A small servo motor in a robot's arm drives a strain-wave gear through a toothed belt, HTD 5M and 9 mm wide, and needs its 25-tooth pulley. The shaft is 14 mm across with a 5 mm key, and ends 30 mm in front of the motor's mounting face. Its shoulder ends at 8 mm, and the key runs from 11 to 28 mm. The belt runs from 21 to 30 mm in front of that face. The large pulley's flange already guides it on the motor's side, and the closed belt is hung on before the motor goes in. Peak torque is 3.8 Nm, in both directions, at up to 5,000 rpm. Two drives in each arm use it, which makes 800 a year.

Light weight helps here, since the pulley's inertia counts at full motor speed. I turn it in 6061-T6 and mill the 25 grooves.

The key carries the torque. At 7 mm radius, 3.8 Nm is 540 N. Over 17 mm of key, which stands 2 mm out of the shaft, that is 16 MPa, which aluminium bears easily.

The belt starts 21 mm out, so a 28 mm hub, 9 mm long, reaches back from the teeth to 2 mm from the shaft's shoulder. It also holds an M4 set screw that bears on the key and keeps the pulley from creeping along the shaft.

The toothed part is 11.5 mm wide for a 9 mm belt. One flange, 45 mm across and 1.5 mm thick, stands at the outer end. The large pulley guards the other side, so a second flange would only get in the way of the closed belt.

The model, in build123d:

```python
"""Motor pulley. z = 0 is the hub's end, 10 mm in front of the motor's mounting face, and +z points away from the motor."""

import math
from typing import NamedTuple
from build123d import *

STOCK = 3  # on cast faces that are machined
LEAD = 0.5  # lead-in chamfer
GLAND_WIDE = 3.2
FACE_GLAND_WIDE, FACE_GLAND_DEEP = 2.5, 1.55  # the groove for an O-ring of 2 mm cord in a flat face: 22% squeeze
PITCH = {3: 0.5, 4: 0.7, 5: 0.8, 6: 1, 8: 1.25, 10: 1.5, 12: 1.75}
BELT_PITCH = 5
SMALL_TEETH = 25
BELT_LINE = 0.57
GROOVE_DEEP, GROOVE_R, GROOVE_FLANK, GROOVE_TIP = 2.16, 1.6, 7, 0.48  # the HTD 5M groove: round floor, flared flanks, rounded tips
PULLEY_WIDE = 13
PULLEY_RIM = 1.5


def sin(degrees):
    return math.sin(math.radians(degrees))


def cos(degrees):
    return math.cos(math.radians(degrees))


def tan(degrees):
    return math.tan(math.radians(degrees))


def facing(way, x=0, y=0, z=0):
    """The plane through a point that looks along one of the axes; on upright ones the second coordinate is the height."""
    out, right = {"+X": ((1, 0, 0), (0, 1, 0)), "-X": ((-1, 0, 0), (0, -1, 0)), "+Y": ((0, 1, 0), (-1, 0, 0)),
                  "-Y": ((0, -1, 0), (1, 0, 0)), "+Z": ((0, 0, 1), (1, 0, 0)), "-Z": ((0, 0, -1), (1, 0, 0))}[way]
    return Plane((x, y, z), right, out)


def ring(count, across, start=0):
    return [(across / 2 * cos(start + 360 * k / count), across / 2 * sin(start + 360 * k / count)) for k in range(count)]


def oblong(u0, u1, v0, v1, r=0):
    return [(u0, v0, r), (u1, v0, r), (u1, v1, r), (u0, v1, r)]


CENTRE = [(0, 0)]


class Holes(NamedTuple):
    """Holes into the face `on`. kind: drill (through), blind, ream, tap (blind) or tap through; sink: a counterbore's diameter and depth."""
    on: Plane
    at: list
    d: float
    depth: float
    kind: str = "drill"
    sink: tuple = None
    fine: float = None
    passage: float = None  # a grease port is drilled on to this depth

    @property
    def pitch(self):
        return self.fine or PITCH[self.d]

    @property
    def drill(self):
        return round(self.d - self.pitch + 0.001, 1) if "tap" in self.kind else self.d

    @property
    def drilled(self):
        return self.passage or (self.depth + 3 * self.pitch if self.kind == "tap" else self.depth)

    def places(self, down=0):
        return [self.on.location * Location((u, v, -down)) for u, v in self.at]

    def threads(self):
        return [{"male": False, "d": self.d, "pitch": self.pitch, "from": list(a.position), "to": list(b.position)} for a, b in zip(self.places(), self.places(self.depth))]


class Seat(NamedTuple):
    """Bores in line, widest first: (diameter, depth) or, where something fits, (diameter, depth, lead-in). Depth 0 only faces."""
    on: Plane
    steps: list
    above: float = 2 * STOCK + 1


class Flat(NamedTuple):
    """A face milled down to `on` within u0, u1, v0, v1; with `spigot` (diameter, height) a round one stays standing on it."""
    on: Plane
    bounds: tuple
    above: float = 2 * STOCK + 1
    corner: float = 0
    spigot: tuple = None


class Gland(NamedTuple):
    """The groove for an O-ring of this bore, in the face `on`."""
    on: Plane
    ring: float

    @property
    def d(self):
        return self.ring + GLAND_WIDE / 2


def outline(plane, corners):
    """A sketch through corners (u, v), or (u, v, r) with a radius r, or a chamfer if r is negative."""
    with BuildSketch() as sketch:
        Polygon(*[c[:2] for c in corners], align=None)
        for u, v, r in [c for c in corners if len(c) > 2 and c[2]]:
            corner = sketch.vertices().sort_by_distance((u, v, 0))[0]
            fillet(corner, r) if r > 0 else chamfer(corner, -r)
    return plane * sketch.sketch


def turn(profile, on=Plane.XY, mode=Mode.ADD):
    """Revolves corners (diameter, z[, radius]) about the normal of `on`."""
    section = Plane(on.origin, on.x_dir, -on.y_dir)
    revolve(outline(section, [(d / 2, *rest) for d, *rest in profile]), Axis(on.origin, on.z_dir), mode=mode)


def cutters(f):
    """The solids that one machined feature takes away."""
    with BuildPart() as tool:
        if isinstance(f, Holes):
            mouth = [(f.sink[0], STOCK + 1), (f.sink[0], -f.sink[1]), (f.d, -f.sink[1])] if f.sink else [(f.d, 1)]
            point = [(f.drill, -f.depth), (f.drill, -f.drilled), (0, -f.drilled - f.drill / 2 / tan(59))] if f.kind == "tap" else [(0, -f.depth - (f.kind == "blind") * f.d / 2 / tan(59))]
            turn([(0, mouth[0][1]), *mouth, (f.d, -f.depth), *point])
        elif isinstance(f, Seat):
            profile, level = [(0, f.above)], f.above
            for d, depth, *lead in f.steps:
                if lead and level == f.above:
                    profile += [(d + 2 * lead[0], level), (d + 2 * lead[0], 0), (d, -lead[0])]
                else:
                    profile += [(d + 2 * lead[0], level), (d, level - lead[0])] if lead else [(d, level)]
                profile, level = profile + [(d, -depth)], -depth
            turn(profile + [(0, level)], f.on)
        elif isinstance(f, Gland):
            turn(oblong(f.d - FACE_GLAND_WIDE, f.d + FACE_GLAND_WIDE, -FACE_GLAND_DEEP, 1), f.on)
        else:
            extrude(outline(f.on, oblong(*f.bounds, f.corner)), f.above, dir=f.on.z_dir)
            if f.spigot:
                turn([(0, 0), (f.spigot[0], 0), (*f.spigot, -LEAD), (0, f.spigot[1])], f.on, Mode.SUBTRACT)
    return [tool.part.moved(place) for place in f.places()] if isinstance(f, Holes) else [tool.part]


def machine(*features):
    """Cuts flats and seats, then holes, from the part that is being built."""
    for kinds in ((Flat, Seat), (Holes, Gland)):
        if tools := [tool for f in features if isinstance(f, kinds) for tool in cutters(f)]:
            add(tools, mode=Mode.SUBTRACT)


class Motor(NamedTuple):
    """An AC servo motor. Its flange's face is z = 0, the shaft points to +z and the sockets to +x."""
    name: str
    size: float
    diagonal: float
    ends: tuple  # flange, stator, brake and encoder cap end this far behind the face
    cap: float
    pilot: tuple
    pcd: float
    bolt: int
    shaft: tuple  # diameter, shoulder, length, key, thread in its end
    sockets: tuple  # power and encoder: place behind the face, height over the axis, thread; or one flat socket, without a thread, for both
    grams: tuple  # stator, rotor, brake, encoder

    @property
    def flat(self):
        return len(self.sockets) == 1

    def holes(self):
        return ring(4, self.pcd, 45)

    def socket(self, k):
        behind, high, _ = self.sockets[k]
        return Plane((high, 0, -behind), (0, 0, 1), (1, 0, 0))


SERVO = "AC servo motor {}, 3000 rpm rated and {} at most, {} N m rated, {} N m peak, with shaft seal, 24 V brake of {} N m and 23-bit absolute encoder"
# The smaller of the two motors that take this pulley; the other, of 400 W and 3.8 N m peak, has the same shaft
MOTOR_200 = Motor(SERVO.format("60 frame 200 W", 6000, 0.64, 1.9, 1.5), 60, 78, (10, 62, 86, 105), 54, (50, 3), 70, 5, (14, 8, 30, 5, 5), ((46, 30, None),), (560, 240, 400, 100))
C = -LEAD


def pulley_d(teeth):
    return round(teeth * BELT_PITCH / math.pi - 2 * BELT_LINE, 2)


SMALL_D = pulley_d(SMALL_TEETH)
PULLEY_HUB = 9
TEETH_WIDE = PULLEY_WIDE - PULLEY_RIM
MOTOR_PULLEY = [(28, 0, C), (28, PULLEY_HUB), (SMALL_D, PULLEY_HUB), (SMALL_D, PULLEY_HUB + TEETH_WIDE), (45, PULLEY_HUB + TEETH_WIDE), (45, PULLEY_HUB + PULLEY_WIDE), (MOTOR_200.shaft[0], PULLEY_HUB + PULLEY_WIDE, C), (MOTOR_200.shaft[0], 0, C)]
SET_SCREW = Holes(facing("+X", 14, 0, PULLEY_HUB / 2), CENTRE, 4, 7, "tap through")


def key_top(motor):
    """How far a keyway reaches from the axis (DIN 6885)."""
    d, _, _, key, _ = motor.shaft
    return d / 2 + key / 2 - 0.2


def keyway(motor, z0, z1):
    key = motor.shaft[3]
    extrude(outline(facing("+Z", z=z0), oblong(0, key_top(motor), -key / 2, key / 2)), z1 - z0, mode=Mode.SUBTRACT)


def groove_side(teeth, inset=0):
    """Half of the groove on +x, `inset` off the metal: the middle of its floor, the flank's ends and the end of the tip's arc; then the centres of floor and tip."""
    rim = pulley_d(teeth) / 2
    floor, along, across = Vector(rim - GROOVE_DEEP + GROOVE_R, 0), Vector(cos(GROOVE_FLANK), sin(GROOVE_FLANK)), Vector(-sin(GROOVE_FLANK), cos(GROOVE_FLANK))
    beside = floor + across * (GROOVE_R + GROOVE_TIP)
    tip = beside + along * (math.sqrt((rim - GROOVE_TIP) ** 2 - beside.dot(across) ** 2) - beside.dot(along))
    low, high = GROOVE_R - inset, GROOVE_TIP + inset
    return [floor - Vector(low, 0), floor + across * low, tip - across * high, tip + tip.normalized() * high], floor, tip


def belt_grooves(teeth, z0):
    (bottom, *side), _, _ = groove_side(teeth)
    with BuildSketch(facing("+Z", z=z0)) as grooves:
        with BuildSketch(mode=Mode.PRIVATE) as groove:
            with BuildLine():
                with BuildLine() as half:
                    RadiusArc(bottom, side[0], GROOVE_R)
                    Line(side[0], side[1])
                    RadiusArc(side[1], side[2], -GROOVE_TIP)
                    Polyline(side[2], side[2] + Vector(1, 0), (side[2].X + 1, 0))
                mirror(half.line, Plane.XZ)
            make_face()
        with PolarLocations(0, teeth):
            add(groove.sketch)
    extrude(grooves.sketch, TEETH_WIDE, dir=(0, 0, 1), mode=Mode.SUBTRACT)


with BuildPart() as pulley:
    turn(MOTOR_PULLEY)
    belt_grooves(SMALL_TEETH, PULLEY_HUB)
    keyway(MOTOR_200, 0, PULLEY_HUB + PULLEY_WIDE)
    machine(SET_SCREW)

result = pulley.part
```
